A humanoid robot's arm hangs from its shoulder roll drive by this part, which also holds the drive that twists the arm; the same part serves left and right, 800 a year. Measured from the shoulder's centre, the roll drive is 80 mm across and its output faces forward 29 mm ahead, with a 20 mm pilot, six M4 threads on a 38 mm circle and two 4 mm dowels, while the twist drive, 64 mm across, hangs with its back 60 mm below, with four M3 threads on 57.5 mm, two 3 mm dowels and plugs that need a 48 mm opening. It passes up to 60 N m in any direction, lets a lead with a 10 mm plug through from front to back, and carries two cover screws at the front, 21 mm to each side and 45 mm down, and two at the back, 10 mm to each side and 56 mm down.

Two drives at right angles must keep their alignment when either is changed, so both dowelled faces belong to one piece. I mill it from 7075-T6 as an angle of two 8 mm plates and anodise it.

The upright plate takes the roll drive's pilot, screws and dowels. The M4 heads are sunk 3.4 mm. Its top is round, following the drive's output flange, and it widens downward to 65 mm, the width of the lower plate. That one is a ring round the 48 mm opening, 12 mm clear of the roll drive's case.

A 14 mm hole, 42 mm below the centre, passes the lead and its plug. The ring is the weakest place. Its rear screws carry 60,000 / 40.7 = 1,474 N, and 28 mm ahead of them only 20 mm of width is left: 1,474 × 28 / (20 × 8² / 6) = 193 MPa, under half of the alloy's yield strength.

The back cover's screws go into the ring's rear edge.

The model, in CadQuery:

```python
"""Arm bracket."""

import math
import cadquery as cq

CLEAR = {3: 3.4, 4: 4.5}
COUNTERBORE = {4: 8.5}


def polar(r, angle):
    return r * math.cos(math.radians(angle)), r * math.sin(math.radians(angle))


def bolt_circle(d, count, first=0):
    return [polar(d / 2, first + 360 * k / count) for k in range(count)]


PROUD = 2
LEAD = 0.5
PRESS = 0.02
PIN_PROUD = 4

# rear, output: bolt circle, thread, count; case_pin, output_pin: the dowels (d, length, angles)
SMALL = dict(d=64, rear=(57.5, 3, 4), case_pin=(3, 12, (-70, 70)))
MEDIUM = dict(output=(38, 4, 6), pilot=20, output_pin=(4, 16, (-60, 60)))
BRACKET_T = 8
ROLL_FACE = -27
TWIST_BACK = -60
SHOULDER_BOSSES = [(-21, -45), (21, -45)]


def both_sides(half):
    """An outline from its right half, given from top to bottom."""
    return [*half, *((-x, y) for x, y in half[::-1])]


def pin_places(circle, angles, turn=0):
    return [polar(circle / 2, turn + a) for a in angles]


face, rim = ROLL_FACE - PROUD, SMALL["d"] / 2 + 0.5

# The plate on the roll drive's output flange
plate = (
    cq.Workplane("XZ", origin=(0, face, 0))
    .polyline(both_sides([(27, 27), (27, -36), (rim, -48), (rim, TWIST_BACK)]))
    .close()
    .extrude(BRACKET_T)
    .edges("|Y and >Z").fillet(26.9)
    .edges("|Y").filter(lambda e: abs(e.Center().z + 36) < 0.01).fillet(10)
    .edges("|Y").filter(lambda e: abs(e.Center().z + 48) < 0.01).fillet(4)
)

# The H7 bore that takes the output flange's pilot and lets its cable through
plate = (
    plate.faces("<Y").workplane(origin=(0, 0, 0))
    .hole(MEDIUM["pilot"])
    .faces(">Y").edges(cq.selectors.NearestToPointSelector((0, face, 0))).chamfer(LEAD)
)

circle, thread, count = MEDIUM["output"]
pin_d, _, pin_angles = MEDIUM["output_pin"]
plate = (
    plate.faces("<Y").workplane(origin=(0, 0, 0))
    .pushPoints(bolt_circle(circle, count)).cboreHole(CLEAR[thread], COUNTERBORE[thread], 3.4)
    .pushPoints(pin_places(circle, pin_angles, -90)).hole(pin_d + PRESS)
    .pushPoints(SHOULDER_BOSSES).hole(CLEAR[3])
    .pushPoints([(0, -42)]).hole(14)
)

# The ring that takes a twist drive by its back, with two tapped holes for the shell
circle, thread, count = SMALL["rear"]
pin_d, _, pin_angles = SMALL["case_pin"]
ring = (
    cq.Workplane("XY", origin=(0, face, TWIST_BACK))
    .box(2 * rim, rim - face, 8, centered=(True, False, False))
    .edges("|Z and >Y").fillet(19)
    .faces(">Z").workplane(origin=(0, 0, 0))
    .hole(48)
    .pushPoints(bolt_circle(circle, count, 180 / count)).hole(CLEAR[thread])
    .faces(">Y").workplane(origin=(0, 0, TWIST_BACK + 4))
    .pushPoints([(-10, 0), (10, 0)]).hole(3, rim - 19.5)
)
dowels = (
    cq.Workplane("XY", origin=(0, 0, TWIST_BACK))
    .pushPoints(pin_places(circle, pin_angles, 90))
    .circle((pin_d + PRESS) / 2)
    .extrude(PIN_PROUD + 1)
)

result = plate.union(ring.cut(dowels))
```
